A dealer's counter display needs something to set a small light meter on.

- The meter weighs about 90 g. It rests on a flat metal foot, 19 × 18.2 mm, and is lifted off by hand.
- Datum: the centre of the foot's underside. A knob hangs from the meter on one side, its axis 30 mm away and its radius 10.5 mm. A pin under it reaches 3.5 mm below the foot and must not touch the counter. The meter's centre of gravity lies about 5 mm from the datum, on this side.
- On the other side the meter's body reaches 34.5 mm from the datum. Its lowest part there is 4.7 mm above the foot's underside.
- The stand should draw little attention, and must not tip under the meter.
- Footprint: 35 × 55 mm at most.
- 10,000 a year, given away with the meter, so it must be cheap.

Clear and cheap points to polystyrene, moulded in a polished tool and gated at the back. It needs no further work.

The foot stands on a step 22 × 22 mm and 6.5 mm high, which has room for the whole foot. (The meter is drawn set down off the step's middle, so one edge of the foot overhangs by about 2 mm.) The hanging pin then stays 3 mm above the counter. The step ends about 12 mm from the foot's centre, well before the knob begins at 19.5 mm.

From there the stand runs forward under the meter's body in two lower steps, 5 and 2.5 mm high and about 31 mm wide. They widen and lengthen the base to 31.5 × 46 mm, which steadies it on that side, and they stay clear of the body. On the knob's side the meter's weight falls about 5 mm from the foot's centre and the base reaches about 12 mm, so the stand doesn't tip that way either.

The underside is hollow, with walls of about 1.1 mm (0.7 mm for the cross wall between the hollows of the two higher steps), which saves material and avoids sink marks in the clear faces. Two ribs run under the long low step. They are 0.6 mm thick, about 55% of the wall above them: at 1 mm, about 90%, they would leave sink marks in its clear top. The walls have 1° of draft, and the top edges are rounded 0.4 mm.

The part in CadQuery (millimetres):

```python
"""Stand.

The origin is on the counter, at the middle of the front edge; +y runs toward the knob and +z up.
The middle of the foot's step, where the brief's datum belongs, is at (0, 35, 6.5).
"""

import cadquery as cq

DRAFT = 0.6
STAND_W = 31.5
STAND_H = 6.5


def rib(x0, x1, y0, y1, z0, z1):
    """A block that narrows with its draft from z0 to z1."""
    return (
        cq.Workplane("XY", origin=((x0 + x1) / 2, (y0 + y1) / 2, z0))
        .rect(abs(x1 - x0), abs(y1 - y0))
        .extrude(z1 - z0, taper=DRAFT)
    )


def block(w, y0, y1, h, inset):
    profile = cq.Sketch().rect(w - 2 * inset, y1 - y0 - 2 * inset).vertices().fillet(0.7)
    return (
        cq.Workplane("XY", origin=(0, (y0 + y1) / 2, 0))
        .placeSketch(profile)
        .extrude(h - inset, taper=1)
        .faces(">Z")
        .edges()
        .fillet(0.4)
    )


wall, steps = 1.1, ((STAND_W, 0, 22, 2.5), (STAND_W - 0.3, 21, 25.5, 5), (22, 24, 46, STAND_H))

stand = cq.Workplane("XY")
for step in steps:
    stand = stand.union(block(*step, 0))
for step in steps:
    stand = stand.cut(block(*step, wall))
for s in (-1, 1):
    stand = stand.union(rib(s * 12, s * 12.6, 0.5, 21.5, 2, 0))  # thin, against sink marks in the clear top

result = stand
```
